This piece ends a drone's centre wing on the port side. A boom hangs below it, and a removable outer wing plugs in outboard.

Datum: x forward from the trailing edge, y outboard, z up (mm).
- Centre wing: 1.3 skins ending at y 409, chord 340.
- Outer wing: face at y 455, chord 328, tilted up 4.2°.
- Spars: Ø25 at x 200, z 14.5, to y 450; Ø12 at x 100, z 10.5, to y 440.
- Centre wing's web: 3 plywood, upright at x 214.1, to y 399, where it is glued to this piece.
- Outer wing's pins: Ø21.9 into the Ø25 spar's bore; Ø8 at x 100, setting the angle only.
- Its tongue: x 232–248, y from 430, z 10–18, M4 thread at x 240, y 438.
- Its plug: x 140, z 9.
- Boom: Ø25, y 432, z −8 at x 0, falling 1° forward; M4 threads on top at x 65 and 280; cable slot x 109–185, 14 wide.
- Boom loads: 65 N up from the front rotor, 281 ahead of the leading edge; the rear rotor's lift, 248 behind the trailing edge; half of the tail's load, 1150 behind the trailing edge.
- 50 a year.

So many features meet at odd angles here that separate ribs, sleeves and clamps would each need aligning. One sintered PA12 piece holds them all in true position, at 50 a year without a tool.

It is a hollow end rib. A 10 mm spigot goes inside the centre wing's skins for glue, walls are about 2 mm, but 1.5 in the spigot, 1 at the crown of the upper wall where it meets the outboard face, and 0.8 where the large spar crosses the boom; there the wall is only squeezed between the two tubes. The outboard face, on which the outer wing bears, leans with that wing's tilt: it is 5 mm thick at the bottom but only 2.2 at the top, where the upper wall stands end-on behind it.

The boom lies in a 25.1 mm channel open below. Rotor lift presses it into the channel, so in hover the two M4 screws only stop it tipping: 65 N x 281 / 269 is about 70 N at the rear one. With the rotors stopped they carry the boom's weight, and in flight the tail's load too: each newton down at the tail puts (1150 + 334) / 269 = 5.5 N on the rear one. Its head bears on 29 mm² of PA12, good for some 590 N at 20 MPa, or 107 N at the tail.

Both spars sit in sleeves. The large pin's mouth is a cone, to find its way in. The small pin's hole is a slot with 0.9 mm of play each way, fore and aft, so the two pins cannot fight over their spacing.

A pocket takes the tongue, and one screw from above locks the wing. Openings pass the cables and the plug.

The part in build123d (millimetres):

```python
"""Port saddle, built in the brief's datum. TRAIL_X, TRAIL_Z and the x and z values of the boom, its bolts and its slot are in the drone's level frame; `level` brings them over."""

import functools
import math
from build123d import *

SKIN = 1.3
BOND = 0.15  # glue line
FIT = SKIN + BOND  # depth of all that is bonded inside a skin
WING_FOIL = (0.22, 0.28, 0.11, 0.0)
TRAIL_X, TRAIL_Z, INCIDENCE, DIHEDRAL = -170, 297, 1, 4.2
CENTRE_ROWS = ((60, 435, 352), (409, 340, 340))  # y, chord, the chord that sets the thickness
JOINT_Y, ROOT_CHORD, BEND_CHORD, PANEL = 455, 328, 170, 950
BOOM_Y = 432
BOOM_Z = 289
BOOM_D = 25
THIN_PLY = 3
MAIN_SPAR, REAR_SPAR = (200, 14.5, 25, 22, 450), (100, 10.5, 12, 10, 440)
REAR_JOINER = (8, 5, 30)
PIN_FLOAT = 0.8
SPIGOT = 10
CENTRE_WEB_X = MAIN_SPAR[0] + (MAIN_SPAR[2] + THIN_PLY) / 2 + 0.1
LOCK_X, LOCK_Y, LOCK_Z, LOCK_SEAT = 240, 438, (10, 18), 24
BOOM_TOP, BOOM_SEAT_Z = BOOM_Z + BOOM_D / 2, 307
WING_BOLT_XS = (-105, 110)
WING_SLOT = (-61, 15)
CUT = Mode.SUBTRACT
SIDES = (1, -1)  # upper, lower face
CENTRE = Pos(TRAIL_X, 0, TRAIL_Z) * Rot(0, -INCIDENCE, 0)


def panel_frame(side=1):
    """Where an outer wing lies in the centre wing's frame."""
    return Pos(0, side * JOINT_Y, 0) * Rot(side * DIHEDRAL, 0, 0)


def block(x0, x1, y0, y1, z0, z1, mode=Mode.ADD, r=0, at=Location()):
    """A box between limits, its upright edges rounded by r."""
    box = Solid.make_box(abs(x1 - x0), abs(y1 - y0), abs(z1 - z0), Plane((min(x0, x1), min(y0, y1), min(z0, z1))))
    add(at * (box.fillet(r, box.edges().filter_by(Axis.Z)) if r else box), mode=mode)


def rod(a, b, d, mode=Mode.ADD, end_d=None, at=Location()):
    """A round boss or bore from a to b; a cone if end_d is given."""
    way = Vector(b) - Vector(a)
    plane = Plane(a, z_dir=way)
    add(at * (Solid.make_cone(d / 2, end_d / 2, way.length, plane) if end_d else Solid.make_cylinder(d / 2, way.length, plane)), mode=mode)


def posts(spots, z0, z1, d, mode=Mode.ADD, at=Location()):
    """Upright bosses or holes at each x, y."""
    add([at * Solid.make_cylinder(d / 2, abs(z1 - z0), Plane((x, y, min(z0, z1)))) for x, y in spots], mode=mode)


def lines(*points):
    return [Edge.make_line(a, b) for a, b in zip(points, points[1:])]


def solve(f, low, high):
    """Where f changes its sign between low and high."""
    for _ in range(40):
        middle = (low + high) / 2
        low, high = (middle, high) if (f(middle) > 0) == (f(low) > 0) else (low, middle)
    return low


def foil_point(foil, chord, bulk, u, side, depth):
    """x, z at u (0 nose, 1 tail) on the upper (1) or lower (-1) face, at a depth under it; bulk is the chord that sets the thickness."""
    nose, tail = foil[:2] if side > 0 else foil[2:]

    def inside(u):
        s = u * u
        return chord - SKIN - (chord - 2 * SKIN) * s, bulk * u * (1 - s) * (nose * (1 - s) + tail * s) + 0.2 * s
    (x, z), (xa, za), (xb, zb) = inside(u), inside(u - 1e-4), inside(u + 1e-4)
    out = (SKIN - depth) / math.hypot(xb - xa, zb - za)
    return x + out * (zb - za), side * (z + out * (xa - xb))


def foil_u(foil, chord, bulk, x, side, depth):
    return solve(lambda u: foil_point(foil, chord, bulk, u, side, depth)[0] - x, 0, 1)


def foil_edge(foil, chord, bulk, y, side, depth, aft=None, fore=None, seam=0):
    u0, u1 = (foil_u(foil, chord, bulk, x, side, depth) if x else end for x, end in ((fore, 0), (aft, 1)))
    steps = [k / 16 if fore else (k / 16) ** 1.5 for k in range(17)]
    points = [Vector(x, y, z) for x, z in (foil_point(foil, chord, bulk, u0 + (u1 - u0) * t, side, depth) for t in steps)]
    return Edge.make_spline([points[0] + Vector(0, 0, side * seam), *points[1:]], parameters=steps)


def section(foil, chord, bulk, y=0, depth=0, aft=None, fore=None):
    """A closed section, cut off square at aft and fore if these are given."""
    upper, lower = (foil_edge(foil, chord, bulk, y, side, depth, aft, fore) for side in SIDES)
    return Wire([upper, *lines(upper @ 1, *([] if aft else [(depth, y, 0)]), lower @ 1), lower, *(lines(lower @ 0, upper @ 0) if fore else [])])


def centre_foil(y):
    (y0, chord0, bulk0), (y1, chord1, bulk1) = CENTRE_ROWS
    t = max(abs(y) - y0, 0) / (y1 - y0)
    return WING_FOIL, chord0 + (chord1 - chord0) * t, bulk0 + (bulk1 - bulk0) * t


def panel_foil(y):
    chord = ROOT_CHORD + (BEND_CHORD - ROOT_CHORD) * abs(y) / PANEL
    return WING_FOIL, chord, chord


def span(foil_at, stations, depth=0, aft=None, fore=None):
    """The solid of a wing between stations."""
    return Solid.make_loft([section(*foil_at(y), y, depth, aft, fore) for y in stations], True)


@functools.cache
def make_port_saddle():
    """The end rib of the centre wing: the boom lies in its channel, and the outer wing plugs into its face."""
    inner, level = CENTRE_ROWS[1][0] + BOND, CENTRE.inverse() * Pos(0, BOOM_Y, 0)
    bolts = [(x, 0) for x in WING_BOLT_XS]
    with BuildPart() as room:
        add(span(centre_foil, (inner - SPIGOT - 1, inner + 3), 3, aft=32, fore=325))
        add(span(centre_foil, (inner + 2, JOINT_Y - 4.5), 2, aft=22, fore=322))
        rod((-200, 0, BOOM_Z), (200, 0, BOOM_Z), BOOM_D + 4, CUT, at=level)
        posts(bolts, 280, 350, 14, CUT, at=level)
        for x, z, d, *_ in (MAIN_SPAR, REAR_SPAR):
            rod((x, 390, z), (x, JOINT_Y, z), d + 4.4, CUT)
            block(x - d / 5, x + d / 5, 390, JOINT_Y, -20, 40, CUT)
        block(MAIN_SPAR[0], CENTRE_WEB_X + 4, 390, inner - SPIGOT + 3, -20, 40, CUT)
        block(LOCK_X - 10.5, LOCK_X + 10.5, LOCK_Y - 10, JOINT_Y, LOCK_Z[0] - 2, 40, CUT)
    with BuildPart() as hood:
        rod((TRAIL_X - 8, 0, BOOM_Z), (TRAIL_X + 36, 0, BOOM_Z), BOOM_D + 3.4, at=level)
        block(-200, 0, -20, 20, 270, BOOM_Z + 5, CUT, at=level)
    with BuildPart() as saddle:
        add(Solid.make_loft([section(*centre_foil(inner), inner), panel_frame() * section(*panel_foil(0), -BOND)], True))
        add(span(centre_foil, (inner - SPIGOT, inner + 1), FIT, aft=28))
        add(hood.part)
        add(room.part, mode=CUT)
        rod((-200, 0, BOOM_Z), (200, 0, BOOM_Z), BOOM_D + 0.1, CUT, at=level)
        block(*WING_SLOT, -16, 8, BOOM_Z + 8, BOOM_Z + 20, CUT, r=4, at=level)
        posts(bolts, BOOM_Z, BOOM_TOP + 0.7, 7.6, CUT, at=level)
        posts(bolts, BOOM_Z, BOOM_SEAT_Z, 4.5, CUT, at=level)
        posts(bolts, BOOM_SEAT_Z, 350, 8.4, CUT, at=level)
        for x, z, d, _, half in (MAIN_SPAR, REAR_SPAR):
            rod((x, 390, z), (x, half + 0.1, z), d + 0.2, CUT)
        x, z, _, bore, half = MAIN_SPAR
        rod((x, half, z), (x, JOINT_Y + 1, z), bore + 0.3, CUT, end_d=bore + 2)
        x, z, *_, half = REAR_SPAR
        r = REAR_JOINER[0] / 2 + 0.1
        block(x - r - PIN_FLOAT, x + r + PIN_FLOAT, z - r, z + r, -half, -JOINT_Y - 1, CUT, r=r - 0.1, at=Location(Plane.XZ))
        block(LOCK_X - 8.8, LOCK_X + 8.8, LOCK_Y - 8.5, JOINT_Y + 1, LOCK_Z[0] - 0.5, LOCK_Z[1] + 0.3, CUT)
        posts([(LOCK_X, LOCK_Y)], LOCK_Z[1], LOCK_SEAT, 4.5, CUT)
        posts([(LOCK_X, LOCK_Y)], LOCK_SEAT, 50, 8.4, CUT)
        block(125, 172, 5, 21, -JOINT_Y - 2, -JOINT_Y + 8, CUT, r=5, at=Location(Plane.XZ))  # for the wing's plug
    return saddle.part


result = make_port_saddle()
```
